- Dry housing for a pool robot's drive motors, battery and main board. A flat lid closes it.
- Datum: middle of its underside; (x, y, z), y rearward.
- Two gearmotors, 42 x 82 mm, back to back at y -9.8, z 32.6, faces 219.6 apart and square. Pilot 20, four M3 on 35, their screws put in from outside with a sealing O-ring under each head; 8 mm shafts go out through the sides, two 8 x 22 x 5 seals each.
- Battery 134 x 39 x 71.5 at y 47. Board 180 x 89, underside at z 57.5, holes at x ±84, y -58 and 19.
- Reed switch 23 x 8 x 6 on the floor at (81, -38).
- Lid: meets it at z 83.5; 3 mm O-ring.
- Chassis: 5.8 mm pegs, 4 high, at (84, -58) and (-84, 19); screws from below at (±102, ±58).
- Room: x ±132, but ±123.8 round the shafts, where the drive pinions end; y -87 to 90, but only to 72 at the underside, where the chassis' floor turns up behind.
- 25 kPa outside, 0.5 bar inside in test.
- 20,000 a year.

PBT with 30% glass is stiff and takes up little water, so the seal seats keep their size; nylon would swell. Injection moulding forms the tub, 220 x 136 mm inside at its floor, with 3.5 mm walls.

The leak test loads the floor most: 0.47 x 0.05 x (136/3.5)² = 35 MPa, acceptable for a short test. Ribs outside stiffen front and rear walls and carry the flange. That holds the O-ring in a groove 2.3 mm deep, a 23% squeeze, and the lid's 14 screws outside it, so none of these can leak inward.

Moulded walls lean by 1°, which would tilt the motors. Their pads are moulded proud, by 0.6 mm at the foot of the milled face and 0.2 mm at its top, and milled square. In each side one stepped bore centres the motor's pilot and seats both seals against a shoulder.

The board's four posts are hollow from below, and two of them take the chassis' pegs. Low fences hold battery and reed switch. The screw holes from the chassis are blind, so the floor stays whole.

The model, in build123d:

```python
"""Motor box, drawn where it stands in the robot: the middle of its underside lies at (0, 120, 28.5)."""

import math
from build123d import *

UP = (0, 0, 1)
DOWN = (0, 0, -1)
LEFT = (1, 0, 0)
ASTERN = (0, 1, 0)
CUT = Mode.SUBTRACT
DRAFT, FINE = 1, 0.6  # degrees: walls; ribs, bosses and seats
WALL = 3.5
SKIN = 3
BIG_LONG = 13
BIG_PILOT = 2.8
BIG_BOSS = 7.4
SMALL_LONG = 9.5
SMALL_PILOT = 2.3
SMALL_BOSS = 6.2
AXLE_Y, AXLE_Z = 155, 87
MODULE = 1.5
RING_TEETH, PINION_TEETH = 92, 23
DRIVE_ANGLE = 30  # the pinion lies ahead of the rear axle, so far below level
DRIVE_CENTRES = MODULE * (RING_TEETH - PINION_TEETH) / 2
DRIVE_Y = AXLE_Y - DRIVE_CENTRES * math.cos(math.radians(DRIVE_ANGLE))
DRIVE_Z = AXLE_Z - DRIVE_CENTRES * math.sin(math.radians(DRIVE_ANGLE))
FLOOR_Z = 25
CAP_AT = (90, 82)
BOX_X, BOX_FROM, BOX_TO, BOX_R = 110, 52, 188, 12  # inside, at the floor
BOX_Z, BOX_TOP, BOX_FLANGE = FLOOR_Z + WALL, 112, 4
BOX_SCREWS = [(x, y) for x in (-96, -48, 0, 48, 96) for y in (BOX_FROM - 11, BOX_TO + 11)] + [(s * (BOX_X + 11), y) for y in (74, 160) for s in (1, -1)]
BOX_FEET = [(s * 102, y) for y in (62, 178) for s in (1, -1)]
CORD, CORD_SQUEEZE = 3, 0.7
MOTOR_X = BOX_X - 0.2
MOTOR_D = 42
MOTOR_PCD = 35
PILOT_D = 20
MOTOR_SEAT = 4.8
PAD_STOCK, PAD_FOOT = 0.7, DRIVE_Z - MOTOR_D / 2 - 1  # the motors' pads are milled square from here up
SEAL_D, SEAL_W, SEAL_SEAT = 22, 5, 2.7  # two rotary shaft seals 8 x 22 x 5 stand on a shoulder, with grease between their lips
SEAL_HUB = SEAL_SEAT + 2 * SEAL_W + 0.3
BOARD_Z = 86
BOARD_SCREWS = [(s * 84, y) for y in (62, 139) for s in (1, -1)]
BATTERY = (134, 39, 71.5)
BATTERY_Y = 167
REED = (23, 8, 6)
REED_AT = (CAP_AT[0] - 9, CAP_AT[1])


def lean(length, angle=FINE):
    """What a drafted face gains over that length."""
    return length * math.tan(math.radians(angle))


def boss(d, at, length, way=UP, angle=FINE):
    """A drafted round, d across at its root, that narrows along way."""
    return Solid.make_cone(d / 2, d / 2 - lean(length, angle), length, Plane(at, z_dir=way))


def pin(d, at, length, way=UP):
    return Solid.make_cylinder(d / 2, length, Plane(at, z_dir=way))


def pilot(d, at, length, way=UP):
    """The cored hole for a thread-forming screw, d across half way down."""
    return boss(d + lean(length), at, length, way)


def brick(x0, x1, y0, y1, z0, z1):
    return Solid.make_box(abs(x1 - x0), abs(y1 - y0), abs(z1 - z0), Plane((min(x0, x1), min(y0, y1), min(z0, z1))))


def pad(w, l, r, at, length, way=UP, angle=FINE, across=None):
    """A drafted block, w by l at its root with corners of r, that narrows along way. w lies along x, or along y if way does."""
    with BuildPart() as block:
        with BuildSketch(Plane(at, x_dir=across or (ASTERN if way[0] else LEFT), z_dir=way)):
            RectangleRounded(w, l, r) if r else Rectangle(w, l)
        extrude(amount=length, taper=angle)
    return block.solid()


def turned(outline):
    """An outline in radius, z revolved about z."""
    return Solid.revolve(Face(Wire.make_polygon([(r, 0, z) for r, z in outline])), 360, Axis.Z)


def polar(r, angle):
    return r * math.cos(math.radians(angle)), r * math.sin(math.radians(angle))


def both_sides(*shapes):
    return [*shapes, *(s.mirror(Plane.YZ) for s in shapes)]


def box_ring(out, z0, z1, angle=FINE):
    """The box's plan, so far outside its inner foot, from z0 to z1 and narrowing that way."""
    return pad(2 * (BOX_X + out), BOX_TO - BOX_FROM + 2 * out, BOX_R + out, (0, (BOX_FROM + BOX_TO) / 2, z0), abs(z1 - z0), UP if z1 > z0 else DOWN, angle)


BOX_FLARE, BOX_RIM, CORD_OUT = lean(BOX_TOP - BOX_Z - WALL, DRAFT), 15.3, 4.8


def motor_screws():
    return [polar(MOTOR_PCD / 2, 45 + 90 * k) for k in range(4)]


def seal_bore(face, way):
    """Centres a motor's pilot, and takes two shaft seals, DIN 3760, against a shoulder, with a lead-in."""
    pilot_r, r = PILOT_D / 2, SEAL_D / 2
    return turned([(0, -1), (pilot_r, -1), (pilot_r, SEAL_SEAT), (r, SEAL_SEAT), (r, SEAL_HUB - 0.8), (r + 0.3, SEAL_HUB),
                   (0, SEAL_HUB)]).moved(Location(Plane(face, z_dir=way)))


def motor_mount():
    """For the left gearmotor: a pad inside the box; the seal's hub and the screw seats outside."""
    floor = BOX_Z + WALL
    with BuildPart() as mount:
        add(pad(SKIN, MOTOR_D + 4, 0, (MOTOR_X - PAD_STOCK + SKIN / 2, DRIVE_Y, floor), 1 + DRIVE_Z + MOTOR_D / 2 - floor))
        add([boss(SEAL_D + 5.6, (BOX_X + 1, DRIVE_Y, DRIVE_Z), MOTOR_X + SEAL_HUB - BOX_X - 1, LEFT),
             *(boss(7, (BOX_X + 1, DRIVE_Y + y, DRIVE_Z + z), MOTOR_X + MOTOR_SEAT - BOX_X - 1, LEFT) for y, z in motor_screws())])
    return mount.solid()


def box_foot_pilots():
    return [pilot(BIG_PILOT, (x, y, BOX_Z), BIG_LONG - 2) for x, y in BOX_FEET]


def motor_box_blank():
    floor, under = BOX_Z + WALL, BOX_TOP - BOX_FLANGE
    with BuildPart() as box:
        add([box_ring(WALL + BOX_FLARE, BOX_TOP, BOX_Z, DRAFT), box_ring(BOX_RIM, BOX_TOP, under)])
        add([boss(BIG_BOSS, (x, y, under), 8, DOWN) for x, y in BOX_SCREWS])
        add([pad(SKIN, BOX_TO - BOX_FROM + 2 * BOX_RIM - 4, 0, (x, (BOX_FROM + BOX_TO) / 2, under), under - 50, DOWN) for x in (-72, -24, 24, 72)])  # ribs under the flange
        add(box_ring(BOX_FLARE, BOX_TOP, floor, DRAFT), mode=CUT)
        add(box_ring(CORD_OUT + 1.9, BOX_TOP, BOX_TOP - CORD + CORD_SQUEEZE) - box_ring(CORD_OUT - 1.9, BOX_TOP - CORD, BOX_TOP), mode=CUT)  # groove for the O-ring
        add(both_sides(motor_mount()))
        add([boss(BIG_BOSS + 0.4, (x, y, floor), 10) for x, y in BOX_FEET] + [boss(11, (x, y, floor), BOARD_Z - 10 - floor) for x, y in BOARD_SCREWS]
            + [boss(SMALL_BOSS, (x, y, BOARD_Z - 10), 10) for x, y in BOARD_SCREWS])
        for (w, l), at, high in ((BATTERY[:2], (0, BATTERY_Y, floor), 18), (REED[:2], (*REED_AT, floor), 5)):  # fences round battery and reed switch
            add(pad(w + 4.6, l + 4.6, 2.5, at, high) - pad(w + 0.3 + 2 * lean(high), l + 0.3 + 2 * lean(high), 0, (*at[:2], floor + high), high, DOWN))
        add([boss(6, (x, y, BOX_Z), BOARD_Z - 12.5 - BOX_Z) for x, y in BOARD_SCREWS]
            + [pilot(SMALL_PILOT, (x, y, BOARD_Z), SMALL_LONG, DOWN) for x, y in BOARD_SCREWS], mode=CUT)
        add(box_foot_pilots() + [pilot(BIG_PILOT, (x, y, BOX_TOP), BIG_LONG, DOWN) for x, y in BOX_SCREWS], mode=CUT)
        add(both_sides(seal_bore((MOTOR_X, DRIVE_Y, DRIVE_Z), LEFT),
                       *(pin(3.4, (MOTOR_X - 1, DRIVE_Y + y, DRIVE_Z + z), 20, LEFT) for y, z in motor_screws())), mode=CUT)
    return box.part


with BuildPart() as box:
    add(motor_box_blank())
    add(both_sides(brick(MOTOR_X - 2, MOTOR_X, DRIVE_Y - MOTOR_D / 2 - 3, DRIVE_Y + MOTOR_D / 2 + 3, PAD_FOOT, BOX_TOP)), mode=CUT)

result = box.part
```
